An operator's console has 67 keys over a circuit board. Please design what the fingers press, 40 sets a year.

Take x and y from the board's lower left corner; the board is 228 × 242. Nine key columns start at x 18, 24 apart. Rows lie at y 18, 42, 85, 109, 133, 157, 181 and 223. The column at x 114 has no keys from y 85 to 181; leads from the board's sockets need that space.

The gap between board and front panel is 7. The panel is 3 thick and has a window 20 square for each key. The switches stand 5 above the board and click after about 0.3. Six spacers of 7.1 diameter cross the gap at x 18, 114 and 210, y 64 and 203.

Hands are oily, and often gloved. Keys mustn't rattle or fall out.

Sixty-seven loose caps would need sorting and guiding. I make frame and keys in one piece, printed from PA12 powder. At 40 a year a mould for this wouldn't pay, and powder printing needs no supports in the narrow gaps.

The frame is 7 thick and fills the space between board and panel. Each key is 19 square, passes its panel window with 0.5 a side, and stands 3 proud for gloved fingers. Its underside rests 0.2 above the switch.

Each key hangs from its upper edge on two hinges, 3 wide, 2.5 long and 0.8 thick. Pressing it 0.5 at the middle turns it by 0.5/10.75 = 0.047 rad and strains the hinges by 0.8 × 0.047/(2 × 2.5) = 0.75 %, which PA12 stands. The other three sides have gaps of 0.7.

A slot 19 wide in the empty column passes the leads. Six holes of 7.5 slip over the spacers and locate the frame.

CAD program (CadQuery, mm):

```python
"""Key frame. Lies between the front panel and the keyboard; each key hangs in its window on two thin hinges, over its switch.
The board's lower left corner is at x -170, y 38. z = 0 is the panel's back, the board's face is at z -7, and the keys point to +z."""

import cadquery as cq


def grid(us, vs):
    return [(u, v) for u in us for v in vs]


def both(size, about=0):
    return (about - size, about + size)


PANEL_T = 3
KEY_CAP, KEY_PITCH, KEY_LEFT = 19, 24, -152
KEYS = ([(KEY_LEFT + c * KEY_PITCH, y) for c in range(9) for y in (56, 56 + KEY_PITCH, 261)]
        + [(KEY_LEFT + c * KEY_PITCH, 123 + r * KEY_PITCH) for c in range(9) if c != 4 for r in range(5)])
KEYBOARD = (both(114, KEY_LEFT + 4 * KEY_PITCH), (38, 280))
KEY_FRAME_T = 7
STANDOFF_D, STANDOFFS = 7.1, grid([KEY_LEFT + c * KEY_PITCH for c in (0, 4, 8)], (102, 241))
KEY_GAP, KEY_HINGE, TACT_H = 0.7, (3, 2.5, 0.8), 5  # round a key; width, length and thickness of its two hinges; its switch


def shifted(points, by):
    return [(u + by[0], v + by[1]) for u, v in points]


def middle(span):
    return (span[0] + span[1]) / 2


def slab(xs, ys, zs, radius):
    """A rectangle between two x and two y, with round corners, extruded between two z."""
    return (
        cq.Workplane("XY", origin=(middle(xs), middle(ys), min(zs)))
        .rect(abs(xs[1] - xs[0]), abs(ys[1] - ys[0]))
        .extrude(abs(zs[1] - zs[0]))
        .edges("|Z")
        .fillet(radius)
    )


wide, long, thick = KEY_HINGE
windows = (
    cq.Workplane("XY")
    .pushPoints(shifted(KEYS, (0, (long - KEY_GAP) / 2)))
    .rect(KEY_CAP + 2 * KEY_GAP, KEY_CAP + KEY_GAP + long)
    .extrude(-KEY_FRAME_T)
)
hinges = (
    cq.Workplane("XY")
    .pushPoints([p for x in both(KEY_CAP / 4) for p in shifted(KEYS, (x, (KEY_CAP + long) / 2))])
    .rect(wide, long)
    .extrude(-thick)
)
underside = TACT_H + 0.2 - KEY_FRAME_T
keys = (
    cq.Workplane("XY", origin=(0, 0, underside))
    .pushPoints(KEYS)
    .rect(KEY_CAP, KEY_CAP)
    .extrude(PANEL_T + 3 - underside)
)
opening = slab(both(KEY_CAP / 2, middle(KEYBOARD[0])), (STANDOFFS[0][1] + 10, STANDOFFS[1][1] - 8), (-KEY_FRAME_T, 0), radius=3)  # for the leads of the board's sockets
bores = cq.Workplane("XY").pushPoints(STANDOFFS).circle((STANDOFF_D + 0.4) / 2).extrude(-KEY_FRAME_T)

frame = (
    slab(*KEYBOARD, (-KEY_FRAME_T, 0), radius=4)
    .cut(windows)
    .union(hinges)
    .union(keys)
    .cut(opening)
    .cut(bores)
)

result = frame
```
